- End shield of an outer-rotor motor: holds stator, rotor bearings and driver board, and carries about 5 W away. Datum: the board's top face, forward positive.
- Sleeve: 43 mm bore, with a 2.04 mm groove at 300° to 22.1 mm radius.
- Board: 1.6 mm thick, with 3.5 mm holes on a 34.6 mm circle at 100, 210 and 330°. The cover behind has matching recesses 1.2 mm deep; M2 screws come through it. On the board's top, a socket 2 mm high reaches within 5 mm of the axis, and one 2.9 mm high stands near the rim.
- Stator: 15 mm bore with a flat 7 mm off centre at 0°, from 10.95 to 21.1 mm; its windings reach back to 7.95 mm outside 10.2 mm radius.
- Bearings: two 8 × 12 × 3.5 mm with 13.6 × 0.8 mm flanges, outer faces at 5.3 and 19.9 mm. A circlip behind the rear one sweeps a circle 14 mm across.
- Leads leave the windings at 50° and go to the board; their plug is 10.8 × 1.4 mm.
- Torque 0.3 N m; 1,500 a year.

Stator and rotor must share an axis, so one turned piece of 6061 carries both. Its boss is 14.94 mm outside for the stator, with a flat that clocks it. One 11.99 mm bore runs through for both bearings, whose flanges stop on its ends, so no inner shoulder is needed. The wall is 1.5 mm, and 1 mm at the flat.

A 3 mm bulkhead takes the heat out to a 42.96 mm rim against the sleeve. Heat paste fills the 0.02 mm gap between them. A radial hole in the rim holds the pin that runs in the groove. At the loose end of its fit the pin has 0.008 mm of play and could sink 0.8 mm, out of a groove that it enters by only 0.5 mm, so it is set in retaining compound, with its outer end 22 mm from the axis, 0.1 mm short of the groove's floor.

An 18 mm shoulder lifts the stator 4 mm off the bulkhead, which leaves 1 mm behind the windings. The leads pass a slot of 11.2 × 4 mm, wide enough for their plug. A collar of 15.6 mm bore keeps them off the circlip.

Three 5.5 mm posts carry the board. Their 3.44 mm spigots pass through it into the cover, and are tapped M2. The uneven angles allow one way of assembly only.

CAD program (FreeCAD, mm):

```python
"""Stator carrier. The motor's end shield: stator and rotor bearings on its boss, the driver board on its posts, and the leads shut in between it and the board."""

import math
import FreeCAD as App
import Part
from FreeCAD import Vector

COVER_RIM = 1.5
SLEEVE_L = 40.5
SMALL_THREAD = 2
EDGE, LEAD = 0.2, 0.3  # broken edge, lead-in chamfer
SLIP = 0.04
BOND = 0.06
SEAT_PRESS = 0.01
SPIGOT_D = 43
PLATE_SPIGOT_L = 5.2
PIN_D, PIN_L = 2, 6  # clocking pin, ISO 8734 m6, set in its H7 hole with retaining compound
PIN_ROOM = 0.8
GROOVE_ANGLE = 300
SLEEVE_PIN_PROUD = 0.5
PITCH, TAP_ROOM = {2: 0.4, 2.5: 0.45, 3: 0.5}, 1
ROTOR_BEARING, ROTOR_BEARING_FLANGE = (8, 12, 3.5), (13.6, 0.8)  # MF128ZZ
ROTOR_SEAT_D = ROTOR_BEARING[1] - SEAT_PRESS
STATOR_BORE = 15
STATOR_FLAT = 7
LAMINATIONS = 29
LAMINATION_T = 0.35
COIL_END = 2
STACK_L = LAMINATIONS * LAMINATION_T
BOSS_SHOULDER_D, BOSS_SHOULDER_L, BULKHEAD_T = 18, 4, 3
GUARD_BORE, GUARD_D, GUARD_UP = 15.6, 17.6, 2.4  # a collar round the spindle's end and its circlip
ROTOR_CLEAR = 0.8
HUB_WEB = 2.5
NOTCH_DEPTH = 1.2
WAVE_WASHER = (8.1, 10, 0.6)
CIRCLIP_T = 0.8
CIRCLIP_EDGE = 0.8
ENCODER_MAGNET_PROUD = 0.3
ENCODER_UP = 2.8
BOARD_T = 1.6
BOARD_POST_PCD = 34.6
BOARD_POST_D = 5.5
BOARD_TAP_DEPTH = 6
BOARD_POST_ANGLES = [100, 210, 330]  # uneven, so that stator carrier, board and cover go together one way only
POST_SPIGOT_D, POST_SPIGOT_L, POST_SPIGOT_PLAY = 3.5, 2.6, 0.06  # they pass through the board into the cover
LEAD_SLOT, LEAD_SLOT_R, LEAD_ANGLE = (11.2, 4), 14.8, 50  # the motor plug passes through it
Z_SLEEVE = COVER_RIM
Z_PLATE = Z_SLEEVE + SLEEVE_L
Z_HUB = Z_PLATE - PLATE_SPIGOT_L - ROTOR_CLEAR
Z_STACK_TOP = Z_HUB - HUB_WEB - ROTOR_CLEAR - COIL_END
Z_STACK = Z_STACK_TOP - STACK_L
Z_CROWN = Z_STACK_TOP - NOTCH_DEPTH
Z_BULKHEAD = Z_STACK - BOSS_SHOULDER_L - BULKHEAD_T
Z_BOARD = 8
Z_BOARD_TOP = Z_BOARD + BOARD_T
Z_ENCODER_MAGNET = Z_BOARD_TOP + ENCODER_UP
Z_SPINDLE_END = Z_ENCODER_MAGNET + ENCODER_MAGNET_PROUD
Z_CIRCLIP = Z_SPINDLE_END + CIRCLIP_EDGE
Z_WAVE = Z_CIRCLIP + CIRCLIP_T
Z_ROTOR_BEARING = Z_WAVE + WAVE_WASHER[2]


def polar(radius, angle):
    return radius * math.cos(math.radians(angle)), radius * math.sin(math.radians(angle))


def on_circle(diameter, angles):
    return [polar(diameter / 2, a) for a in angles]


BOARD_POSTS_AT = on_circle(BOARD_POST_PCD, BOARD_POST_ANGLES)
BULKHEAD, STACK_SEAT, BOSS_END = Z_BULKHEAD - Z_BOARD_TOP, Z_STACK - Z_BOARD_TOP, Z_CROWN - ROTOR_BEARING_FLANGE[1] - Z_BOARD_TOP
BULKHEAD_TOP, GUARD_FLOOR = BULKHEAD + BULKHEAD_T, Z_ROTOR_BEARING + ROTOR_BEARING_FLANGE[1] - Z_BOARD_TOP
STATOR_CARRIER_OUTLINE = [(GUARD_BORE, GUARD_UP), (GUARD_D, GUARD_UP), (GUARD_D, BULKHEAD), (SPIGOT_D - SLIP, BULKHEAD, EDGE), (SPIGOT_D - SLIP, BULKHEAD_TOP, LEAD),
                          (BOSS_SHOULDER_D, BULKHEAD_TOP), (BOSS_SHOULDER_D, STACK_SEAT), (STATOR_BORE - BOND, STACK_SEAT), (STATOR_BORE - BOND, BOSS_END, LEAD),
                          (ROTOR_SEAT_D, BOSS_END, LEAD), (ROTOR_SEAT_D, GUARD_FLOOR, LEAD), (GUARD_BORE, GUARD_FLOOR)]


def chamfered(outline):
    """The outline as points on the XZ plane, with its chamfers cut."""
    corners, points = [Vector(c[0] / 2, 0, c[1]) for c in outline], []
    for k, corner in enumerate(corners):
        if len(outline[k]) > 2:
            points += [corner + (corners[(k + step) % len(corners)] - corner).normalize() * outline[k][2] for step in (-1, 1)]
        else:
            points.append(corner)
    return points


def half_section(outline):
    points = chamfered(outline)
    return Part.Face(Part.makePolygon(points + points[:1]))


def blind_thread(d, depth, start):
    """Thread and tap drill, upward from start."""
    thread = Part.makeCylinder(d / 2, depth, start)
    return thread.fuse(Part.makeCylinder((d - PITCH[d]) / 2, depth + TAP_ROOM, start))


def lead_slot():
    length, width = LEAD_SLOT
    r = width / 2
    x0, x1 = LEAD_SLOT_R - length / 2 + r, LEAD_SLOT_R + length / 2 - r
    z = BULKHEAD
    wire = Part.Wire([
        Part.LineSegment(Vector(x0, -r, z), Vector(x1, -r, z)).toShape(),
        Part.Arc(Vector(x1, -r, z), Vector(x1 + r, 0, z), Vector(x1, r, z)).toShape(),
        Part.LineSegment(Vector(x1, r, z), Vector(x0, r, z)).toShape(),
        Part.Arc(Vector(x0, r, z), Vector(x0 - r, 0, z), Vector(x0, -r, z)).toShape(),
    ])
    slot = Part.Face(wire).extrude(Vector(0, 0, BULKHEAD_T))
    return slot.rotated(Vector(0, 0, 0), Vector(0, 0, 1), LEAD_ANGLE)


carrier = half_section(STATOR_CARRIER_OUTLINE).revolve(Vector(0, 0, 0), Vector(0, 0, 1), 360)
posts = [Part.makeCylinder(BOARD_POST_D / 2, BULKHEAD, Vector(x, y, 0)) for x, y in BOARD_POSTS_AT]
spigots = [Part.makeCylinder((POST_SPIGOT_D - POST_SPIGOT_PLAY) / 2, POST_SPIGOT_L, Vector(x, y, -POST_SPIGOT_L)) for x, y in BOARD_POSTS_AT]
carrier = carrier.multiFuse(posts + spigots).removeSplitter()

for x, y in BOARD_POSTS_AT:
    carrier = carrier.cut(blind_thread(SMALL_THREAD, BOARD_TAP_DEPTH, Vector(x, y, -POST_SPIGOT_L)))
carrier = carrier.cut(lead_slot())
# flat that clocks the stator
carrier = carrier.cut(Part.makeBox(2, STATOR_BORE, STACK_L, Vector(STATOR_FLAT - BOND / 2, -STATOR_BORE / 2, STACK_SEAT)))
pin_hole = Part.makeCylinder(PIN_D / 2, PIN_L - SLEEVE_PIN_PROUD + PIN_ROOM,
                             Vector(*polar(SPIGOT_D / 2, GROOVE_ANGLE), BULKHEAD + BULKHEAD_T / 2),
                             Vector(*polar(-1, GROOVE_ANGLE), 0))
carrier = carrier.cut(pin_hole)

result = carrier.removeSplitter()
Part.show(result)
```
